In a toy's battery bay, AA cells lie side by side in alternate directions. This contact joins two of them in series at one end wall: the plus pip of the lower cell and the flat base of the upper one.

- Datum: the bay's floor and that end wall. Cell axes are 15 mm apart and 7.2 mm above the floor. The bay is 55.4 mm long and 15 mm deep under its door.
- Cells measure 49.2 to 50.5 mm.
- At each cell two guards, 9.5 mm high, have grooves 0.3 mm wide along the wall. They take a strip up to 7.4 mm wide at the base and 8.4 at the pip. The pip enters between guards 6 mm apart.
- Below each cell the 1.5 mm floor has a slot of 4.2 x 1.1 mm at the wall.
- Up to 2 A. It must stay upright when the bay is empty, and need no screws.

Quantity: 200,000 a year.

One strip of 0.2 mm stainless spring steel does everything, blanked, folded and nickel-plated. The same piece is plate, spring and link, so there is nothing to solder between the cells.

The pip needs only a flat plate, 8 mm wide, which reaches 1 mm behind each guard. The base needs travel, as cells differ by 1.3 mm. There the strip is 7 mm wide, folds over at the top and comes back down as a tongue with a 9 mm straight run. A long tongue spreads the bending. Its slope lets the cell slide in, and its turned-back tip lets it out again without catching. It touches the base about 5 mm above the floor. The model shows it pressed by a cell of 50.3 mm, 4.9 mm from the wall, and it must not be made to that shape: past the 0.2 mm plate at the other end, cells leave it 55.4 - 0.2 - 50.5 = 4.7 mm to 55.4 - 0.2 - 49.2 = 6.0 mm. Its first bend is formed about 15° more open, so that the free tongue stands 7.1 mm from the wall. The shortest cell then presses it by 1.1 mm, the longest by 2.4.

The 3 mm bar that joins the two legs starts 9.8 mm up, just over the guards, so the contact slides down into its grooves until the bar is nearly on them. Two 4 mm tags pass the floor and are bent over behind it. Grooves and tags together keep it upright without a cell.

The model, in CadQuery:

```python
"""Return contact, as fitted: its tags bent over, its tongue pressed by a cell of 50.3 mm.
x rises from the bay's floor, y points to the upper cell, z away from the end wall."""

import math

import cadquery as cq

RIB = 1.5
CELL_PITCH = 15
CONTACT_T, CONTACT_W, CONTACT_TAG, CONTACT_LEG, CONTACT_R = 0.2, 7, (4, 4.5), 13.5, 0.8
CONTACT_BENDS = (161, 38)
CONTACT_RUNS = (9, 1.6)
GUARD_GAP = 6
GUARD_LAP = 1
PLUS_W, CONTACT_WEB = GUARD_GAP + 2 * GUARD_LAP, (9.8, 12.8)
spring, plate = CELL_PITCH / 2, -CELL_PITCH / 2  # where the contact has its spring and its plate

t, radius, (width, reach) = CONTACT_T, CONTACT_R + CONTACT_T / 2, CONTACT_TAG
legs = {spring: CONTACT_W, plate: PLUS_W}


def bent_strip(x, y, heading, first_run, bends, runs, wide):
    """A strip centred on y that starts flat at x, with a run after each bend (degrees, + is left)."""

    def ahead(angle):
        return cq.Vector(math.cos(math.radians(angle)), math.sin(math.radians(angle)))

    point = cq.Vector(x, t / 2)
    stations = [(point, heading)]
    point += ahead(heading) * first_run
    stations.append((point, heading))
    for angle, length in zip(bends, runs):
        arm = math.copysign(radius, angle)
        center = point + ahead(heading + 90) * arm
        for turned in (heading + angle / 2, heading + angle):
            point = center - ahead(turned + 90) * arm
            stations.append((point, turned))
        heading += angle
        point += ahead(heading) * length
        stations.append((point, heading))

    left = [(p + ahead(h + 90) * (t / 2)).toTuple()[:2] for p, h in stations]
    right = [(p - ahead(h + 90) * (t / 2)).toTuple()[:2] for p, h in reversed(stations)]

    profile = cq.Workplane("XZ", origin=(0, y, 0)).moveTo(*left[0])
    for side in (left, right):
        if side is right:
            profile = profile.lineTo(*side[0])
        profile = profile.lineTo(*side[1])
        for i in range(2, len(side), 3):
            profile = profile.threePointArc(side[i], side[i + 1]).lineTo(*side[i + 2])
    return profile.close().extrude(wide / 2, both=True)


strip = (
    cq.Workplane("XY")
    .center(sum(CONTACT_WEB) / 2, 0)
    .rect(CONTACT_WEB[1] - CONTACT_WEB[0], CELL_PITCH)
    .extrude(t)
)
for y, wide in legs.items():
    leg = cq.Workplane("XY", origin=(0, y, 0)).box(CONTACT_WEB[1], wide, t, centered=(False, True, False))
    strip = strip.union(leg)

for y in legs:
    tag_end = reach + CONTACT_R - RIB - radius * math.pi / 2
    strip = strip.union(bent_strip(1, y, 180, 1 + RIB - CONTACT_R, (-90,), (tag_end,), width))

strip = strip.union(bent_strip(CONTACT_LEG - 2, spring, 0, 2, CONTACT_BENDS, CONTACT_RUNS, CONTACT_W))

result = strip
```
